Design the toothed ring of a 30:1 worm reducer. The datum is the ring's axis and its middle plane.

The steel worm lies across that plane, 63 mm from the axis. It has one right-hand start, lead 9.90, pitch diameter 31.5, tips 37.8, root 23.9, and straight 20° flanks in its axial section. Its thread is 4.75 thick at the pitch diameter, measured along the worm, which already allows for 0.2 of backlash. It is hardened and turns at 1,400 rpm, rubbing at 2.3 m/s under oil at 75 °C. Wear should fall on the ring.

The ring sits on an iron hub with a ground seat of 60.08 mm, between a collar at -11 and a circlip at +11. A key 10 wide stands 3 mm above the seat. The chamber around it is 107 mm across.

It must pass 157 Nm in both directions, which is 3.3 kN at the teeth. Quantity: 20,000 a year.

Tin bronze CuSn12 runs well against hard steel and wears first. A centrifugally cast tube gives a sound ring with little waste; it is turned, broached for the key and then toothed.

One start and 30:1 mean 30 teeth, module 3.15, pitch diameter 94.5. The rim is hollowed round the worm to a 100.8 mm throat, with 103.5 outside. The flanks are the shape the worm itself sweeps, so they touch it in lines across the face. A hob of the worm's form cuts all 30 gaps in one infeed to 63 mm centres, quick enough for 20,000 a year. Its teeth are 4.95 thick at the pitch diameter, 0.2 more than the worm's thread, and its tips are 39.7 across. The gaps' floors clear the worm's tips by 0.9 mm.

The 60 mm bore shrinks onto the seat with 0.08 interference. Heating by 130 °C opens it by about 0.14 mm, enough to drop on. The keyway is 3.3 deep and leaves about 9.5 mm of metal under the teeth. If the key alone held the torque, it would press at 5.2 kN / (3 x 22) = 79 MPa.

CAD program (build123d, mm):

```python
"""Wheel rim."""

from functools import cache
from math import asin, atan2, cos, degrees, hypot, pi, radians, sin, sqrt, tan
from build123d import *

CENTRES = 63
MODULE = 3.15
TEETH = 30
PRESSURE_ANGLE = 20
LEAD, WHEEL_R = pi * MODULE, TEETH * MODULE / 2
WORM_R = CENTRES - WHEEL_R
WORM_TIP_R = WORM_R + MODULE
THROAT_R, GAP_FLOOR_R = WORM_R - MODULE, WORM_R + 1.3 * MODULE  # the wheel's tips and roots, from the worm's axis
FLANK = tan(radians(PRESSURE_ANGLE))
RIM_D = 103.5
RIM_BORE = 60
RIM_W = 22
RIM_CHAMFER = 1
RIM_KEY = (8, 10, RIM_W)
RIM_KEYWAY = 3.3


def polar(radius, angle):
    return radius * cos(radians(angle)), radius * sin(radians(angle))


def flank_point(reach, z, side):
    """The point of a wheel flank that the worm's flank touches, so far in from the worm's axis, in the plane z.

    In that plane the thread is a rack that rolls on the pitch circle, and touches where its normal meets the pitch point."""
    r = hypot(reach, z)
    along = LEAD * atan2(z, reach) / (2 * pi) + side * (LEAD / 4 - (r - WORM_R) * FLANK)
    slope = (LEAD / (2 * pi) * z / r + side * FLANK * reach) / r
    touch = (reach - WORM_R) / slope
    return Vector(CENTRES - reach, touch).rotate(Axis.Z, degrees((along - touch) / WHEEL_R))


def tooth_gap():
    """One gap on +X as the worm generates it: the flanks wrap the thread and touch it in lines across the whole face."""
    steps = [k / 5 for k in range(6)]
    with BuildPart() as gap:
        for z in ((RIM_W + 1) * k / 8 for k in range(-4, 5)):
            foot, tip = sqrt(WORM_TIP_R ** 2 - z ** 2), CENTRES - RIM_D / 2 + 0.5
            root = polar(CENTRES - sqrt(GAP_FLOOR_R ** 2 - z ** 2), degrees(asin(z / GAP_FLOOR_R)) / TEETH)
            left, right = (Edge.make_spline([flank_point(foot + (tip - foot) * t, z, side) for t in steps], parameters=steps)
                           for side in (1, -1))
            with BuildSketch(Plane.XY.offset(z)):
                with BuildLine():
                    add([left, right])
                    ThreePointArc(left @ 0, root, right @ 0)
                    Line(left @ 1, right @ 1)
                make_face()
        loft()
    return gap.part


@cache
def make_wheel_rim():
    with BuildPart() as rim:
        with BuildSketch(Plane.XZ):
            with Locations(((RIM_D + RIM_BORE) / 4, 0)):
                Rectangle((RIM_D - RIM_BORE) / 2, RIM_W)
            chamfer(vertices(), RIM_CHAMFER)
            with Locations((CENTRES, 0)):
                Circle(THROAT_R, mode=Mode.SUBTRACT)
        revolve(axis=Axis.Z)
        with Locations((RIM_BORE / 2, 0)):
            Box(2 * RIM_KEYWAY, RIM_KEY[1], RIM_W, mode=Mode.SUBTRACT)
        with PolarLocations(0, TEETH):
            add(tooth_gap(), mode=Mode.SUBTRACT)
    return rim.part


result = make_wheel_rim()
```
